Film scraps and dust must stay off the two guide rails of a robot track, whose outer sides are 795 mm apart. This is the middle panel of the fixed cover above them. It lies on four supports, each 70 mm wide, at 390 and 1,170 mm to either side of mid-length; the neighbouring panels begin over the outer two. M5 threads for it are at 404 and 1,156 mm to either side, 260 mm from the middle line. The carriage passes all round its long edges: 13 mm above the plane of the supports, 7 mm below it, and 406 mm out from the middle line on both sides. It carries litter but never a person. We make 60 a year.

A flat plate suits the narrow slot that the carriage leaves; folded edges would not fit the 7 mm below. It is laser cut from 5 mm S235 and powder coated.

At 800 mm wide it reaches 2.5 mm past the rails and stays 6 mm from the carriage. Its length is 2,338 mm, which leaves a 2 mm seam over the outer supports.

Thickness follows from the countersinks. They are 2.85 mm deep, and would leave only 0.15 mm of 3 mm plate below them; 5 mm plate keeps 2.15 mm. Sag alone would allow 3 mm: as the plate runs on over four supports, it would sag about 1.25 mm under its own weight in the outer spans, less than a fifth of the room below. At 5 mm it sags 0.45 mm. The price is a mass of 73 kg, so it is lifted off with a hoist.

The eight screw holes are countersunk to 11.2 mm, because the deck passes only 8 mm above the plate. The laser leaves the plate's edges sharp, and hands take hold of them: all round, above and below, they are broken by 0.4 mm at 45 degrees before the plate is coated.

The model, in CadQuery:

```python
"""Middle cover."""

import cadquery as cq

SIDES = (-1, 1)
CLEAR = {4: 4.5, 5: 5.5, 6: 6.6, 8: 9, 10: 11, 12: 13.5, 16: 17.5, 20: 22}
SINK_D, SEAM = 11.2, 2  # countersink for ISO 10642 M5; gap between lengths
EDGE_BREAK = 0.4  # at 45 degrees, on the laser-cut edges that a hand meets


def row(count, pitch):
    """Evenly spaced places about zero."""
    return [(k - (count - 1) / 2) * pitch for k in range(count)]


def grid(xs, ys):
    return [(x, y) for x in xs for y in ys]


STATIONS = row(8, 780)
COVER_W = 800
COVER_T = 5
COVER_YS = row(2, 520)
COVER_EDGE = 14
COVER_SEAM = STATIONS[5]
MIDDLE_ROWS = [s * x for s in SIDES for x in (STATIONS[4] + COVER_EDGE, COVER_SEAM - COVER_EDGE)]

panel = (
    cq.Workplane("XY")
    .box(2 * COVER_SEAM - SEAM, COVER_W, COVER_T, centered=(True, True, False))
    .edges("|Z")
    .fillet(2)
    .faces("<Z or >Z")
    .edges()
    .chamfer(EDGE_BREAK)
    .faces(">Z")
    .workplane(origin=(0, 0, COVER_T))
    .pushPoints(grid(MIDDLE_ROWS, COVER_YS))
    .cskHole(CLEAR[5], SINK_D, 90)
)

result = panel
```
